- What it does: closes the back of a robot's elbow housing, where a cable bundle turns round to enter the forearm's axis. Fitters remove it to reach a belt.
- Datum: the forearm's axis and the housing's flat back face.
- Housing edge: a rounded oval, about 150 mm wide, from 50 below the axis to 107 above. The cover should continue this shape.
- M4 threads, 9 mm deep, at (±67, 48) and (±46, -33).
- The bundle's centre line reaches 46 mm behind the face, 24 to one side and 20 above the axis. It must not rub.
- Loads: knocks only, on a moving arm.
- IP40, dry hall.
- 800 a year.

The cable turn sets the depth. The cover is 58 mm deep with a wall of about 5, so the inside ends 53 mm behind the face. That is 7 mm beyond the bundle's centre line, enough for a bundle of about Ø13; the first harness should confirm it.

The rim matches the housing's oval. From there the section shrinks steadily to 84 × 82 mm at the back. This keeps the swinging corner small and lets the pattern leave the sand. A doubly curved shell like this suits casting, here in A356.

Four cast posts carry the screws. Their seats are cut 18 mm above the rim, in Ø9 pockets that open through the sloping skin, so a key reaches them straight from behind. An M4x25 has 7 mm of thread.

The rim is cast 3 mm long and milled flat.

The model, in build123d:

```python
"""Back cover."""

import functools
import math
from bisect import bisect
from itertools import accumulate
from typing import NamedTuple
from build123d import *

class Holes(NamedTuple):
    """Like holes that go into a face. kind: through, countersunk, tapped, tapped through, reamed or reamed to the end. seat: a counterbore that comes down to the face from above."""
    on: Plane
    at: list
    d: float
    depth: float
    kind: str = "through"
    seat: float = 0
    above: float = 0
    fine: float = 0
    point: bool = True  # False: a flat bottom

    @property
    def pitch(self):
        return self.fine or PITCH[self.d]

    @property
    def drill(self):
        if "tapped" in self.kind:
            return self.d - self.fine if self.fine else TAP_DRILL[self.d]
        return REAM_DRILL[self.d] if "reamed" in self.kind else self.d


class Seat(NamedTuple):
    """A round bore from above a face to a depth under it, with a lead-in at the face. With no depth it is a spot face."""
    on: Plane
    d: float
    depth: float = 0
    lead: float = 0
    above: float = 7


class Groove(NamedTuple):
    """The groove of an O-ring in a face, by its outer diameter."""
    on: Plane
    d: float


class Flat(NamedTuple):
    """A milled face with round corners."""
    on: Plane
    wide: float
    high: float
    corner: float = 10
    above: float = 7


class PinSlot(NamedTuple):
    """A slot for a dowel that only clocks a piece. It lies along the face's x, which points to the pilot or dowel that locates the piece."""
    on: Plane
    depth: float


def along_x(x, y=0, z=0, way=1):
    """A face square to x; its own y is the piece's z."""
    return Plane((x, y, z), (0, way, 0), (way, 0, 0))


PITCH = {3: 0.5, 4: 0.7, 5: 0.8, 6: 1, 8: 1.25, 10: 1.5, 12: 1.75, 14: 2, 20: 2.5, 32: 1.5}
TAP_DRILL = {3: 2.5, 4: 3.3, 5: 4.2, 6: 5, 8: 6.8, 10: 8.5, 12: 10.2, 14: 12, 20: 17.5}
REAM_DRILL = {4: 3.9, 6: 5.8, 10: 9.8}
CLEAR = {3: 3.4, 4: 4.5, 5: 5.5, 6: 6.6, 8: 9, 10: 11, 12: 13.5, 14: 15.5}
SUNK_HEAD = 13.44  # ISO 10642, M6
DRILL_POINT = 0.3  # of the diameter
SLIDE = 0.02
PIN = 4
PIN_SLOT = (6, PIN + SLIDE)  # long and wide (4 F8)
DRAFT = 1.5
STOCK = 3
SLOPE = math.tan(math.radians(DRAFT))
O_GROOVE = (1.6, 2.65)
BACK_COVER = [(0, -50, 107, -75, 75, 2.8), (16, -48, 103, -72, 72, 2.8), (34, -42, 93, -66, 66, 2.7), (49, -33, 78, -55, 55, 2.6), (58, -22, 60, -42, 42, 2.5)]
BACK_COVER_WALL, BACK_COVER_SEAT, BACK_SCREWS = 5, 18, [(-67, 48), (67, 48), (-46, -33), (46, -33)]


def turned(profile, on=Plane.XY):
    """A profile of (radius, height) revolved about a face's normal."""
    with BuildPart() as part:
        with BuildSketch(Plane(on.origin, on.x_dir, -on.y_dir)):
            Polygon(*profile, align=None)
        revolve(axis=Axis(on.origin, on.z_dir))
    return part.part


def rod(d, low, high, on=Plane.XY, bore=0):
    return turned([(bore / 2, low), (d / 2, low), (d / 2, high), (bore / 2, high)], on)


def prism(on, wide, high, low, top, corner):
    with BuildPart() as part:
        with BuildSketch(on.offset(low)):
            RectangleRounded(wide, high, corner)
        extrude(amount=top - low)
    return part.part


def boss(on, d, deep):
    return turned([(0, 0), (d / 2, 0), (d / 2 + deep * SLOPE, -deep), (0, -deep)], on)


def drilled_depth(holes):
    """How deep the drill's full diameter goes."""
    if holes.kind.startswith("tapped"):
        return holes.depth + holes.pitch * (2 if holes.kind == "tapped" else 4)
    return holes.depth + (1.5 if holes.kind == "reamed" else 0.5)


def cutters(cut):
    """What a machined feature takes away."""
    if isinstance(cut, Flat):
        return [prism(cut.on, cut.wide, cut.high, 0, cut.above, cut.corner)]
    if isinstance(cut, PinSlot):
        with BuildPart() as slot:
            with BuildSketch(cut.on.offset(-cut.depth)):
                SlotOverall(*PIN_SLOT)
            extrude(amount=cut.depth + 0.5)
        return [slot.part]
    if isinstance(cut, Groove):
        return [rod(cut.d, -O_GROOVE[0], 0.5, cut.on, cut.d - 2 * O_GROOVE[1])]
    r = cut.d / 2
    if isinstance(cut, Seat):
        mouth = [(r, -cut.lead), (r + cut.lead + 0.2, 0.2)] if cut.lead else []
        return [turned([(0, -cut.depth), (r, -cut.depth), *mouth, (mouth[-1][0] if mouth else r, cut.above), (0, cut.above)], cut.on)]
    deep, core = drilled_depth(cut), r if cut.kind == "reamed to the end" else cut.drill / 2
    full = cut.depth + (2 * cut.pitch if cut.kind == "tapped through" else 0)
    step = [(core, -full), (r, -full)] if core < r else []
    mouth = [(r, 0), (cut.seat / 2, 0), (cut.seat / 2, cut.above + 1), (0, cut.above + 1)] if cut.seat else [(r, 0.5), (0, 0.5)]
    if cut.kind == "countersunk":
        mouth = [(r, r - SUNK_HEAD / 2), (SUNK_HEAD / 2 + 0.5, 0.5), (0, 0.5)]
    hole = turned([(0, -deep - 2 * core * DRILL_POINT * cut.point), (core, -deep), *step, *mouth])
    return [cut.on.location * Pos(x, y) * hole for x, y in cut.at]


def machine(*cuts):
    for cut in cuts:
        add(cutters(cut), mode=Mode.SUBTRACT)


def even(rows, count=14):
    """Rows at even steps, on curves that pass through the given ones without overshoot."""
    steps = [b[0] - a[0] for a, b in zip(rows, rows[1:])]
    rates = [[(v - u) / h for u, v in zip(a, b)] for a, b, h in zip(rows, rows[1:], steps)]
    slopes = [rates[0], *([2 * p * q / (p + q) if p * q > 0 else 0 for p, q in zip(a, b)] for a, b in zip(rates, rates[1:])), rates[-1]]
    out = []
    for i in range(count):
        s, k = i * sum(steps) / (count - 1), 0
        while k < len(steps) - 1 and s > steps[k]:
            s, k = s - steps[k], k + 1
        t, h = s / steps[k], steps[k]
        out.append([(1 + 2 * t) * (1 - t) ** 2 * a + t * (1 - t) ** 2 * h * p + t * t * (3 - 2 * t) * b + t * t * (t - 1) * h * q
                    for a, b, p, q in zip(rows[k], rows[k + 1], slopes[k], slopes[k + 1])])
    return out


def section(x, y0, y1, z0, z1, n):
    """A full oval across x, whose halves lean in from z = 0 by the draft. n: 2 an ellipse, 6 nearly square."""
    y, half, edges = (y0 + y1) / 2, (y1 - y0) / 2, []
    for high in (z1, z0):
        lean = SLOPE * abs(high)
        turns = [k * math.pi / 400 for k in range(401)]
        rise = [abs(math.sin(t)) ** (2 / n) if 0 < k < 400 else 0 for k, t in enumerate(turns)]
        fine = [Vector(x, y + (half - lean * r) * math.copysign(abs(math.cos(t)) ** (2 / n), math.cos(t)), high * r) for t, r in zip(turns, rise)]
        run = [0, *accumulate((b - a).length for a, b in zip(fine, fine[1:]))]
        spots = [(bisect(run, s := run[-1] * k / 12) - 1, s) for k in range(1, 12)]
        points = [fine[0], *(fine[i] + (fine[i + 1] - fine[i]) * ((s - run[i]) / (run[i + 1] - run[i])) for i, s in spots), fine[-1]]
        ways = [Vector(0, -lean, way * high).normalized() * (run[-1] / 12) for way in (1, -1)]
        edges.append(Edge.make_spline(points, ways, parameters=list(range(13)), scale=False))
    return Wire(edges)


def sculpted(rows, on, wall=0):
    """A smooth body through rows of sections; with a wall, the room inside it."""
    return Solid.make_loft([on * section(x, a + wall, b - wall, c + wall, d - wall, n) for x, a, b, c, d, n in even(rows)])


LENGTHWISE = Plane((0, 0, 0), (1, 0, 0), (0, 1, 0))  # rows run along x


def lengthwise(rows, wall=0):
    return sculpted([(x, -top, -bottom, *rest) for x, bottom, top, *rest in rows], LENGTHWISE, wall)


BACK_COVER_CUTS = {
    "rim": Flat(along_x(0, 0, 30, -1), 170, 180),
    "screws": Holes(along_x(BACK_COVER_SEAT), BACK_SCREWS, CLEAR[4], BACK_COVER_SEAT, seat=9, above=26),
}


@functools.cache
def back_cover_body():
    x, bottom, top, near, far, n = BACK_COVER[0]
    rows = [(x - STOCK, bottom - 0.3, top + 0.3, near - 0.3, far + 0.3, n), *BACK_COVER[1:]]
    with BuildPart() as room:
        add(lengthwise([(x - 1 - BACK_COVER_WALL * max(x, 0) / 70, *rest) for x, *rest in rows], BACK_COVER_WALL))
        add([boss(along_x(-5, y, z, -1), 15, 60) for y, z in BACK_SCREWS], mode=Mode.SUBTRACT)
    with BuildPart() as part:
        add(lengthwise(rows))
        add(room.part, mode=Mode.SUBTRACT)
    return part.part


with BuildPart() as part:
    add(back_cover_body())
    machine(*BACK_COVER_CUTS.values())

result = part.part
```
